A removable battery for a toy quadcopter needs a lower case that holds a pouch cell, a charger and a power socket. With x forward from the craft's centre and z from the floor, the case slides forward into a bay between guides 23.2 mm apart at their feet and 23.4 at their tops, on a floor at z 5.2 whose side edges are bevelled at 45 degrees, and under a ceiling at z 16. It stops at x 13.3 and may reach back to the tail at x -37.6. A lid 1.1 mm thick closes it at z 14.7. The cell is 33 x 20 x 7.6 mm and swells with age. The charging board, 9 x 20.2 x 0.8 mm, has 1.6 mm holes at (-34, ±7.2) and its micro-USB socket at the rear, and gives off 0.4 W. The power socket's body, 3 x 7.4 x 2.6 mm, faces forward at z 13.4, with a nose 5.4 mm wide that reaches x 13.3, and is pushed at each insertion. The pack must not go in upside down. Make 200,000 a year.

Since the pouch needs a rigid, closed case that can be welded to a lid, the tray is moulded in ABS with 1.05 mm walls.

It is 23 mm wide at the rim and narrows to 22.8 mm at the bottom. The guides lean away as much, which leaves 0.2 mm to them on each side. Bevels of 1.2 mm on both lower edges match the bay's floor, and an inverted pack meets that floor with square corners and stops. The cell has about 0.4 mm on each side and 0.8 mm above for tape and swelling.

A 1.2 mm bulkhead keeps the charger's heat and edges off the pouch, and lower ends on it let the wires pass. The charging board sits on two posts with pins, and a rib carries its front edge. Another rib backs the power socket, so the push of insertion doesn't reach the cell.

Both connector windows are notches in the rim with sides that lean 3.5 degrees, so the mould needs no slides.

The part in CadQuery (millimetres):

```python
"""Pack tray."""

import math
import cadquery as cq

DRAFT = 1.0
SHUT_OFF = 3.5  # the lean of a window's edge, where the halves of its mould shut on each other
WALL = 1.0  # thickness of the craft's belly, which the tray slides on
CORNER_R, ROOT_R = 0.5, 0.3  # inside corners between walls, and at the roots of ribs
BELLY = 4.2
BOARD_THICK = 0.8
PIN_D = 1.4
PACK_REAR = -37.5
PACK_FRONT = 13.3
PACK_HALF = 11.5
PACK_BOTTOM = BELLY + WALL + 0.05
PACK_SEAM = 14.7
TRAY_WALL = 1.05
PACK_CORNER = 2
KEEL = 1.2
PACK_FLOOR = PACK_BOTTOM + TRAY_WALL
CELL_REAR = -25.3
BULKHEAD_X, LEAD_WAY = CELL_REAR - 1, 1.9  # the wall between charger and cell, and the width of the notch at each of its ends
CONTACT_Z, CONTACT_NOSE, CONTACT_BODY = 13.4, 5.4, (3, 7.4, 2.6)
CHARGER_X = -31.8
CHARGER_Z = 10.9
CHARGER_PINS = [(-2.2, 7.2), (-2.2, -7.2)]  # from the board's middle
USB_WINDOW = 8.4  # USB micro-B receptacle


def lean(height, degrees=DRAFT):
    return abs(height) * math.tan(math.radians(degrees))


def prism(x0, x1, y0, y1, z0, z1, draft):
    """The rectangle from z0 up to z1, narrowing toward z1 by the draft."""
    inset = lean(z1 - z0, draft)
    return (
        cq.Workplane("XY", origin=((x0 + x1) / 2, (y0 + y1) / 2, z0))
        .rect(x1 - x0, y1 - y0)
        .workplane(offset=z1 - z0)
        .rect(x1 - x0 - 2 * inset, y1 - y0 - 2 * inset)
        .loft(ruled=True)
    )


def pack_plan(inset, z):
    """The tray's outline at height z, drawn in by inset."""
    x0, x1, y = PACK_REAR + inset, PACK_FRONT - inset, PACK_HALF - inset
    # each corner's arc runs through three points, drawn in along the mitres of its chords
    r = PACK_CORNER - inset * (1 - math.tan(math.radians(11.25)))
    cut = PACK_CORNER * (1 - math.sqrt(0.5)) - inset * (1 - math.sqrt(0.5) / math.cos(math.radians(22.5)))
    return (
        cq.Workplane("XY", origin=(0, 0, z))
        .moveTo(x0, y - r)
        .threePointArc((x0 + cut, y - cut), (x0 + r, y))
        .lineTo(x1 - r, y)
        .threePointArc((x1 - cut, y - cut), (x1, y - r))
        .lineTo(x1, r - y)
        .threePointArc((x1 - cut, cut - y), (x1 - r, -y))
        .lineTo(x0 + r, -y)
        .threePointArc((x0 + cut, cut - y), (x0, r - y))
        .close()
        .val()
    )


def pack_form(depth=0.0):
    """The tray's outside with its keel, depth under its skin."""
    bottom = PACK_BOTTOM + depth
    foot = PACK_HALF - lean(PACK_SEAM - PACK_BOTTOM, 0.6) - KEEL - depth * math.tan(math.radians(22.5))
    rim = pack_plan(depth, PACK_SEAM)
    base = pack_plan(depth + lean(PACK_SEAM - bottom, 0.6), bottom)
    keel = (
        cq.Workplane("YZ")
        .polyline([(-foot, bottom), (foot, bottom), (foot + 12, bottom + 12), (-foot - 12, bottom + 12)])
        .close()
        .extrude(50, both=True)
    )
    return cq.Workplane(obj=cq.Solid.makeLoft([rim, base], True)).intersect(keel)


floor, seat = PACK_FLOOR, CONTACT_Z - CONTACT_BODY[2] / 2
back = PACK_FRONT - TRAY_WALL - 0.05 - CONTACT_BODY[0]

# keeps the charger's heat and edges off the pouch
notched = PACK_HALF - TRAY_WALL - LEAD_WAY
bulkhead = (
    prism(BULKHEAD_X - 0.6, BULKHEAD_X + 0.6, -PACK_HALF, PACK_HALF, floor, PACK_SEAM - 1.3, 0.5)
    .union(prism(BULKHEAD_X - 0.6, BULKHEAD_X + 0.6, -notched, notched, floor, PACK_SEAM - 0.1, 0.5))
    .intersect(pack_form(TRAY_WALL / 2))
)

room = (
    pack_form(TRAY_WALL)
    .edges()
    .filter(lambda e: e.Center().z < floor + KEEL)
    .fillet(CORNER_R)
)

# the bulkhead's roots along the tray's walls
tray = (
    pack_form()
    .cut(room)
    .union(bulkhead)
    .edges()
    .filter(
        lambda e: abs(e.Center().x - BULKHEAD_X) < 0.7
        and abs(e.Center().y) > PACK_HALF - 2
        and floor - 0.1 < e.Center().z < PACK_SEAM - 2
    )
    .fillet(ROOT_R)
)

# the charging board's posts and pins
post = (
    cq.Workplane("XZ")
    .polyline([
        (0, floor),
        (1.15, floor),
        (1.15 - lean(CHARGER_Z - floor), CHARGER_Z),
        (PIN_D / 2, CHARGER_Z),
        (PIN_D / 2, CHARGER_Z + 1.3),
        (PIN_D / 2 - lean(0.3, 35), CHARGER_Z + 1.6),
        (0, CHARGER_Z + 1.6),
    ])
    .close()
    .revolve(360, (0, 0), (0, 1))
)
for x, y in CHARGER_PINS:
    tray = tray.union(post.translate((CHARGER_X + x, y, 0)))

# carries the board's front edge
tray = tray.union(prism(BULKHEAD_X - 2.2, BULKHEAD_X, -0.5, 0.5, floor, CHARGER_Z, 0.6))

# backs the socket and keeps it off the pouch
tray = (
    tray.union(prism(back - 1.2, back + 0.05, -5, 5, floor, PACK_SEAM - 0.2, 0.5))
    .edges(cq.selectors.BoxSelector((back - 1.3, -5.1, floor - 0.1), (back + 0.15, 5.1, floor + 0.1)))
    .fillet(ROOT_R)
)

# the socket's cradle
cradle = prism(back - 0.5, PACK_FRONT - 0.5, 2.3, 3.5, floor, seat, 0.6)
tray = tray.union(cradle).union(cradle.mirror("XZ"))

# The notches in the tray's rim for the power socket and the USB socket; each reaches 1 beyond the wall.
socket = prism(
    PACK_FRONT - TRAY_WALL - 0.1, PACK_FRONT + 1,
    -CONTACT_NOSE / 2 - 0.05, CONTACT_NOSE / 2 + 0.05,
    seat, PACK_SEAM, -SHUT_OFF,
)
usb = prism(
    PACK_REAR - 1, PACK_REAR + TRAY_WALL + 0.3,
    -USB_WINDOW / 2, USB_WINDOW / 2,
    CHARGER_Z + BOARD_THICK - 0.4, PACK_SEAM, -SHUT_OFF,
)

result = tray.cut(socket).cut(usb)
```
